- Body of a shallow drawer for hand tools and spare punches, up to 5 kg, in a machine table.
- Datum: the back of the drawer's front panel, at the middle of its width; heights from the floor.
- The front panel is a separate sheet, welded on. Its inside is clear from 614 mm up.
- Ball-bearing slides stand at both sides, with 534.6 mm between their inner faces. Each has two M4 threads, at 42.8 and 147.8 mm behind the datum and 645 mm high. Screws go in from inside the drawer.
- A cable tray crosses 262 mm behind the datum.
- A cross member passes above, with its underside at 715 mm.
- The drawer opens by 140 mm.
- Needed: 360 a year, for dry indoor use.

The front panel closes one side, so the tray needs only a floor, two sides and a back. I cut these from one 1.2 mm DC01 blank and fold three walls up, with open rear corners that need no welding.

The outside width is 534.6 mm, to sit between the slides. The tray is 225 mm deep, which leaves 37 mm to the cable tray, and its floor lies 620 mm up. Walls 75 mm high end 20 mm below the cross member.

The floor would sag if it had to span the full width. Welded to the front and stiffened by the back wall, it spans 225 mm instead: 50 N spread over it bends it about 0.5 mm. Each side has two 4.5 mm holes, 25 mm above the floor's underside, for the slide screws. The tray is powder coated with its front.

The model, in build123d:

```python
"""Drawer tray. x = 0 and y = 0 lie on the brief's datum, with y to the rear; z = 0 is the underside of the tray's floor, 620 mm above the room's floor."""

from build123d import *

BASE_W = 1120
FRONT = -285
PEDESTAL = 280
OUTER_X = BASE_W / 2
KNEE_X = OUTER_X - PEDESTAL
SLIDE_Z = 645
THIN = 1.2
DRAWER_PROUD = 2
TRAY_D, TRAY_H, TRAY_Z = 225, 75, 620
TRAY_Y = FRONT - DRAWER_PROUD + THIN
SLIDE_T = 12.7
SLIDE_Y = -268
SLIDE_TAPS = (25, 130)
RIGHT = (1, 0, 0)
AFT = (0, 1, 0)
CUT = Mode.SUBTRACT
CLEAR = {3: 3.4, 4: 4.5, 5: 5.5, 6: 6.6, 8: 9, 12: 13.5}


def rods(spots, way, d, length, mode=Mode.ADD):
    with Locations(*[Plane(spot, z_dir=way) for spot in spots]):
        Cylinder(d / 2, length, align=(Align.CENTER, Align.CENTER, Align.MIN), mode=mode)


def holes(spots, way, d, depth):
    rods(spots, way, d, depth, CUT)


def outline(plane, points, radii=()):
    """A polygon; radii: (corner's number, radius) pairs."""
    with BuildSketch(plane) as sketch:
        Polygon(*points, align=None)
        for k, radius in radii:
            fillet(sketch.vertices().sort_by_distance((*points[k], 0))[0], radius)
    return sketch.sketch


def bent(plane, path, t):
    """The section of a sheet that lies to the left of path, bent on an inside radius of t."""
    points = [Vector(p) for p in path]
    ways = [(b - a).normalized() for a, b in zip(points, points[1:])]
    lefts = [Vector(-w.Y, w.X) for w in ways]
    far = [p + (a + b) * (t / (1 + a.dot(b))) for p, a, b in zip(points, [lefts[0], *lefts], [*lefts, lefts[-1]])]
    radii = []
    for k, (a, b) in enumerate(zip(ways, ways[1:]), 1):
        left = a.cross(b).Z > 0
        radii += [(k, 2 * t if left else t), (-k - 1, t if left else 2 * t)]
    return outline(plane, [(p.X, p.Y) for p in points + far[::-1]], radii)


with BuildPart() as part:
    half = KNEE_X - SLIDE_T
    extrude(bent(Plane.XZ, [(-half, TRAY_H), (-half, 0), (half, 0), (half, TRAY_H)], THIN), TRAY_D - 2 * THIN, dir=AFT)
    extrude(bent(Plane.YZ, [(0, 0), (TRAY_D, 0), (TRAY_D, TRAY_H)], THIN), half - 2 * THIN, both=True)
    holes([(-half, SLIDE_Y + y - TRAY_Y, SLIDE_Z - TRAY_Z) for y in SLIDE_TAPS], RIGHT, CLEAR[4], 2 * half)

result = part.part
```
